Lid of a robot's slewing gear case; it also carries the motor. Datum: the case's rim, z = 0, and the slewing axis; distances in mm, u along the gear line at 215°, v across it at 305°.
- Case outline: radii 184, 129 and 75 round u = 0, 223.5 and 340.5. Ten M8 threads at u, v = (-162, ±59), (-86, ±149), (30, ±169), (150, ±140), (282, -101) and (235, 118); 8 mm dowels at u = -172 and 403.
- Motor, 42 kg, at u = 340.5, z = 117: 180 square, spigot 114.3, four M12 on 200. Its pinion, 57 across, passes down.
- Idler's upper bearing, 62 x 16, at u = 223.5: 2.5 kN.
- Cable tube, 110, on the axis: flange 146, six M6 on 130.
- Cable bridge: two M8 at x = 142, y = ±20, z = 70. Two cable clamps, M8, at (-57, -122) and (-70, -101), z = 90.
- A buffer, M10, at x = -238, y = -57, z = 57.5, tilted 11° toward -x: the robot's crank strikes it just past the end of its range.
- Grease inside, dust outside: the rim and the tube's flange are bedded on anaerobic sealant. 200 a year.

One piece has to place the motor, the idler and the tube over the same gears, so a ductile iron sand casting suits it: a plate with a necked tower.

The plate is 20 thick and relieved by 2 underneath, so it bears on its rim alone; round the idler it keeps its full depth. A wider boss there backs the bearing, whose seat is 0.5 deeper than the bearing so that it can float.

The tower's neck is 98 outside with a 66 bore, which passes the 57 pinion with 4.5 to spare all round; the motor comes out with its pinion on. A 22 plate on top takes the motor, and a 14 rib ties it back toward the idler.

The dowel beside the motor has a round hole, because the pinion's mesh depends on that place. The far one has a slot along the gear line, and holds the angle only. Clamps, bridge and buffer get cast bosses of their own. Four plugged ports let grease in.

The model, in CadQuery:

```python
"""J1 input housing."""

import math
import cadquery as cq

DRAFT, LEAD_IN, EDGE_BREAK = 1, 1, 0.5
PLAY = 0.04
PITCH = {6: 1, 8: 1.25, 10: 1.5}  # ISO 261
PILOT = {6: 5, 8: 6.8, 10: 8.5}
SCREW_CLEAR, SCREW_SEAT = 9, 15  # M8, ISO 273 and 4762
SLOT_RUN = 2  # a pilot or a first dowel locates a piece; the dowel that clocks it stands in a slot toward that, so much longer than wide
CORD = 3
FLANGE_O_RING = 125
MODULE = 3
PINION_TEETH = 17
IDLER_TEETH = 61
CENTRE_TEETH = 88
GEAR_ANGLE = 215
IDLER_BEARING = (30, 62, 16)
IDLER_FLOAT = 0.5
IDLER_RELIEF = (52, 2)  # under each seat, so that only the outer ring bears
TUBE_D = 110
TUBE_FLANGE = 146
TUBE_PCD = 130
MOTOR_FRAME, MOTOR_SPIGOT, MOTOR_PCD, MOTOR_SCREW = 180, 114.3, 200, 12
MOTOR_SPIGOT_H = 4
J1_MOTOR_Z = 612
NECK_D = 98
NECK_BORE = 66
MOTOR_PLATE = 22
CASE_RADII = (184, 129, 75)
CASE_WALL = 24
CASE_Z = 495
HOUSING_T = 20
CRANK_BUFFER, CRANK_BUFFER_TILT = (-238, 552.5), 11  # x and height above the floor; the robot's crank meets it 1 degree past the end of its range
CRANK_WEB = (-77, -37)
BRIDGE_Z = 565
BRIDGE_SCREWS = [(142, -20), (142, 20)]
J1_CLAMPS = {"power": (-57, -122), "encoder": (-70, -101)}
J1_CLAMP_Z = 585
SIDES = (-1, 1)  # right, left


def polar(radius, angle):
    return radius * math.cos(math.radians(angle)), radius * math.sin(math.radians(angle))


IDLER_AT = polar(MODULE * (CENTRE_TEETH + IDLER_TEETH) / 2, GEAR_ANGLE)
PINION_AT = polar(MODULE * (CENTRE_TEETH + 2 * IDLER_TEETH + PINION_TEETH) / 2, GEAR_ANGLE)
GEAR_CASE = [(0, 0, CASE_RADII[0]), (*IDLER_AT, CASE_RADII[1]), (*PINION_AT, CASE_RADII[2]), (*IDLER_AT, CASE_RADII[1])]


def level(z, at=(0, 0)):
    return cq.Workplane("XY", origin=(*at, z))


def on_case(z):
    """A workplane with x along the line of the gears."""
    return cq.Workplane(cq.Plane((0, 0, z), (*polar(1, GEAR_ANGLE), 0), (0, 0, 1)))


def outline(circles, z, inset=0):
    """A belt of lines and arcs round the circles."""
    spans = []
    for (ax, ay, ra), (bx, by, rb) in zip(circles, circles[1:] + circles[:1]):
        way = math.atan2(by - ay, bx - ax) + math.asin((ra - rb) / math.hypot(bx - ax, by - ay))
        u, v = math.sin(way), -math.cos(way)
        ra, rb = ra - inset, rb - inset
        spans.append(((ax + u * ra, ay + v * ra), (bx + u * rb, by + v * rb)))
    belt = level(z).moveTo(*spans[0][0])
    for (_, end), following in zip(spans, spans[1:] + spans[:1]):
        belt = belt.lineTo(*end).tangentArcPoint(following[0], relative=False)
    return belt.close()


def boss(at, out, diameter, height, draft):
    """A round boss whose face lies at a point."""
    slope = math.tan(math.radians(draft))
    cone = cq.Solid.makeCone(diameter / 2, diameter / 2 + height * slope, height, cq.Vector(*at), cq.Vector(*out) * -1)
    return cq.Workplane(obj=cone)


def bore(at, way, d, depth):
    """A bore with its lead-in, cut up (1) or down (-1) from a point."""
    profile = [(0, 0), (d / 2 + LEAD_IN, 0), (d / 2, way * LEAD_IN), (d / 2, way * depth), (0, way * depth)]
    return cq.Workplane("XZ", origin=at).polyline(profile).close().revolve(360, (0, 0, 0), (0, 1, 0))


def tapped(body, plane, points, size, depth):
    return body.copyWorkplane(plane).pushPoints(points).cboreHole(PILOT[size], size, depth, depth + 3 * PITCH[size])


CASE_SCREWS = [(u, s * v) for u, v in ((-162, 59), (-86, 149), (30, 169), (150, 140)) for s in SIDES] + [(282, -101), (235, 118)]
CASE_DOWELS = [(-172, 0), (403, 0)]
CRANK_PARTING = sum(CRANK_WEB) / 2

HOUSING_TOP = (*PINION_AT, J1_MOTOR_Z - CASE_Z)
HOUSING_PADS = {"bridge screws": (BRIDGE_SCREWS, BRIDGE_Z - CASE_Z), "clamp studs": (list(J1_CLAMPS.values()), J1_CLAMP_Z - CASE_Z)}  # holes and height
CRANK_SEAT = (CRANK_BUFFER[0], CRANK_PARTING, CRANK_BUFFER[1] - CASE_Z)
CRANK_OUT = (-math.sin(math.radians(CRANK_BUFFER_TILT)), 0, math.cos(math.radians(CRANK_BUFFER_TILT)))
TUBE_SEAT, HOUSING_RELIEF = HOUSING_T + 3, 2

# case cover, neck and motor plate
part = outline(GEAR_CASE, 0).extrude(HOUSING_T, taper=DRAFT).faces(">Z").edges().fillet(3)
neck = level(1, PINION_AT).circle(NECK_D / 2).extrude(HOUSING_TOP[2] - 1)
motor_plate = (
    level(HOUSING_TOP[2] - MOTOR_PLATE, PINION_AT)
    .rect(MOTOR_FRAME - 2 * 18, MOTOR_FRAME - 2 * 18)
    .offset2D(18)
    .extrude(MOTOR_PLATE, taper=DRAFT)
)
part = part.union(neck).union(motor_plate)
part = part.edges("%CIRCLE").filter(lambda e: abs(e.radius() - NECK_D / 2) < 0.01).fillet(6)

# bosses, pads and rib
part = part.union(boss((0, 0, TUBE_SEAT), (0, 0, 1), TUBE_FLANGE + 4, 6, 20))
part = part.union(boss((*IDLER_AT, HOUSING_T + 9), (0, 0, 1), 84, 12, 20))
for holes, height in HOUSING_PADS.values():
    part = part.union(outline([(*p, 12) for p in holes], HOUSING_T - 1).extrude(height - HOUSING_T + 1, taper=DRAFT))
part = part.union(boss(CRANK_SEAT, CRANK_OUT, 50, 47, 14))
part = part.union(
    on_case(HOUSING_T - 1).center(272, 0).box(50, 14, HOUSING_TOP[2] - HOUSING_T - MOTOR_PLATE + 2, centered=(True, True, False))
)

# relief underneath, and the room in the neck
relief_under = outline(GEAR_CASE, -1, CASE_WALL).extrude(1 + HOUSING_RELIEF).cut(level(-1, IDLER_AT).circle(84 / 2).extrude(7))
part = part.cut(relief_under)
part = part.cut(level(-1, PINION_AT).circle(NECK_BORE / 2).extrude(HOUSING_TOP[2] + 2))

# motor seat, O-ring groove squeezed by a fifth, and motor screws
part = part.cut(bore(HOUSING_TOP, -1, MOTOR_SPIGOT, MOTOR_SPIGOT_H + 1))
part = part.cut(
    level(HOUSING_TOP[2], PINION_AT)
    .circle((FLANGE_O_RING + 2 * CORD + 1) / 2)
    .circle((FLANGE_O_RING - 1) / 2)
    .extrude(-0.8 * CORD)
)
part = (
    part.copyWorkplane(level(HOUSING_TOP[2], PINION_AT))
    .pushPoints([polar(MOTOR_PCD / 2, 45 + 90 * k) for k in range(4)])
    .hole(MOTOR_SCREW, MOTOR_PLATE)
)

# tube seat and screws
part = part.cut(bore((0, 0, HOUSING_RELIEF), 1, TUBE_D, TUBE_SEAT - HOUSING_RELIEF + 1))
part = tapped(part, level(TUBE_SEAT), [polar(TUBE_PCD / 2, 30 + 60 * k) for k in range(6)], 6, 14)

# idler bearing seat and its relief
part = part.cut(bore((*IDLER_AT, 0), 1, IDLER_BEARING[1], IDLER_BEARING[2] + IDLER_FLOAT))
part = part.cut(bore((*IDLER_AT, IDLER_BEARING[2] + IDLER_FLOAT), 1, *IDLER_RELIEF))

# housing screws, dowel beside the motor and grease ports
part = part.copyWorkplane(on_case(HOUSING_T)).pushPoints(CASE_SCREWS).cboreHole(SCREW_CLEAR, SCREW_SEAT, 6, HOUSING_T)
part = part.copyWorkplane(on_case(HOUSING_T)).pushPoints([CASE_DOWELS[1]]).hole(8, HOUSING_T)
part = (
    part.copyWorkplane(on_case(HOUSING_T))
    .pushPoints([(-20, 118), (-20, -118), (150, 75), (150, -75)])
    .hole(10, HOUSING_T - HOUSING_RELIEF)
)

# slot for the far dowel
slot_w = 8 + PLAY
mouth_w = slot_w + 2 * EDGE_BREAK
part = part.cut(on_case(0).center(*CASE_DOWELS[0]).slot2D(SLOT_RUN + slot_w, slot_w).extrude(16))
part = part.cut(on_case(0).center(*CASE_DOWELS[0]).slot2D(SLOT_RUN + mouth_w, mouth_w).extrude(EDGE_BREAK, taper=45))

# bridge screws, clamp studs and buffer stud
for holes, height in HOUSING_PADS.values():
    part = tapped(part, level(height), holes, 8, 16)
part = tapped(part, cq.Workplane(cq.Plane(CRANK_SEAT, (0, 1, 0), CRANK_OUT)), [(0, 0)], 10, 20)

result = part
```
